Once a day someone lifts a box of liquid fat out of a cupboard-like compartment and carries it to a bin. The open-topped box is 148 mm wide, 134 deep and 115 high, of 1.5 mm sheet, and weighs about 3 kg full. It needs a handle for one hand that keeps it level. In the compartment, the end of a fat trough stands 38 mm to the right of the box's middle and above its rim, and the handle must slide past it; the compartment's roof is 230 mm above the box's bottom. Hands are greasy and the box is washed with detergent. 1,500 handles a year.

To hang level, the box must be held above its middle, so the handle is a bridge from front to back on the centre line. That also keeps it 34 mm clear of the trough's end.

It is one U of 8 mm 304 rod, bent with an 8 mm inside radius, one rod diameter. The legs are 123 mm apart on centres, so they just fit between the box's inner faces, 131 mm apart. Each runs 25 mm down inside the wall, giving a long weld.

The bar's centre is 40 mm above the rim, which leaves 36 mm for fingers and 115 mm between the legs: a whole hand. With 30 N at mid-span, bending is 30 × 123/4 = 920 N·mm, or 18 MPa in the rod. The diameter is chosen for the grip, not for strength.

The part in FreeCAD (millimetres):

```python
"""Oil box handle. Bridges the box over its middle, so that it hangs level from a whole hand.

Drawn upside down: the box's rim is at z = 0, the bar at z = -40, and the legs end inside the box at z = 25.
"""

import math

import FreeCAD as App
import Part
from FreeCAD import Vector

T = 1.5
ROD_D = 8
ROD_R = 12
OIL_D = 134
OIL_HANDLE_H = 40
OIL_HANDLE_LAP = 25
OIL_HANDLE_SPAN = OIL_D - 2 * T - ROD_D
span = OIL_HANDLE_SPAN
reach = OIL_HANDLE_H
tail = OIL_HANDLE_LAP

start = Vector(0, -span / 2, tail)
left_top = Vector(0, -span / 2, -reach + ROD_R)
left_bottom = Vector(0, -span / 2 + ROD_R, -reach)
right_bottom = Vector(0, span / 2 - ROD_R, -reach)
right_top = Vector(0, span / 2, -reach + ROD_R)
end = Vector(0, span / 2, tail)

# Middle of each bend, in from the corner
inset = ROD_R * (1 - math.sqrt(0.5))
left_mid = Vector(0, -span / 2 + inset, -reach + inset)
right_mid = Vector(0, span / 2 - inset, -reach + inset)

path = Part.Wire([
    Part.LineSegment(start, left_top).toShape(),
    Part.Arc(left_top, left_mid, left_bottom).toShape(),
    Part.LineSegment(left_bottom, right_bottom).toShape(),
    Part.Arc(right_bottom, right_mid, right_top).toShape(),
    Part.LineSegment(right_top, end).toShape(),
])

profile = Part.Wire(Part.makeCircle(ROD_D / 2, start))
result = path.makePipeShell([profile], True, False)
Part.show(result)
```
